A satellite receiver with compass, 35 g and 14 mm high, has to stand above a drone's body, away from its power leads. Its post is glued at the bottom into a foot with a 6.1 mm socket 11 mm deep, and at the top into the receiver's 6.1 mm neck, 8 mm deep, whose floor is 103 mm above the socket's floor. Allow for a 20 N knock from a gloved hand at the receiver in any direction, outdoor weather and nothing magnetic near the compass; 150 posts a year. The drone works where explosive gas may occur (zone 2), so its metal has to be earthed to the frame; the foot is, through its pivot screw.

Aluminium suits the compass because it isn't magnetic. The two sockets call for 6 mm stock tube, which leaves 0.1 mm for glue.

The knock decides the wall. From the foot's mouth to the middle of the receiver is 99 mm, so 20 N makes 2 N m. A 6 x 1 mm tube has a section modulus of 17 mm³ and reaches 117 MPa, less than half the yield of 6061-T6.

It is sawn to 103 mm, deburred, anodised black and then drilled. The one cross hole is near the lower end, since glue holds both ends and a hole at the foot's mouth would weaken the most heavily bent section.

The hole is for earthing, as anodising and glue insulate the post at both ends. Without a pin it forms a capacitor of about 100 pF with the foot, which at 1 kV holds 0.05 mJ, and hydrogen lights at 0.02 mJ. So a 2 mm hole goes through one wall, 3 mm from the lower end, and I ask the foot's designer for one to match through the foot's 4 mm wall, 3 mm above the socket's floor. Both are drilled after anodising, so that they are bare, and take a 2 x 6 mm stainless spring pin, driven in before the glue sets. The two walls make 5 mm, so the pin's chamfered tip ends in the bore and its full width bears on the post. So deep in the socket little of the bending is left, and the pin lies 100 mm below the receiver.

The model, in CadQuery:

```python
"""Mast tube."""

import cadquery as cq

MAST_D = 6
MAST_WALL = 1
MAST_L = 103
EARTH_PIN_D, EARTH_PIN_Z = 2, 3  # a spring pin earths the tube to its foot; its hole is drilled after anodising


def tube(d, wall, length):
    return cq.Workplane("XY").circle(d / 2).circle(d / 2 - wall).extrude(length)


earth_pin_hole = (
    cq.Workplane("YZ", origin=(MAST_D / 2 + 0.2, 0, EARTH_PIN_Z))
    .circle(EARTH_PIN_D / 2)
    .extrude(-MAST_D / 2)  # through one wall only
)

mast = tube(MAST_D, MAST_WALL, MAST_L).cut(earth_pin_hole)

result = mast
```
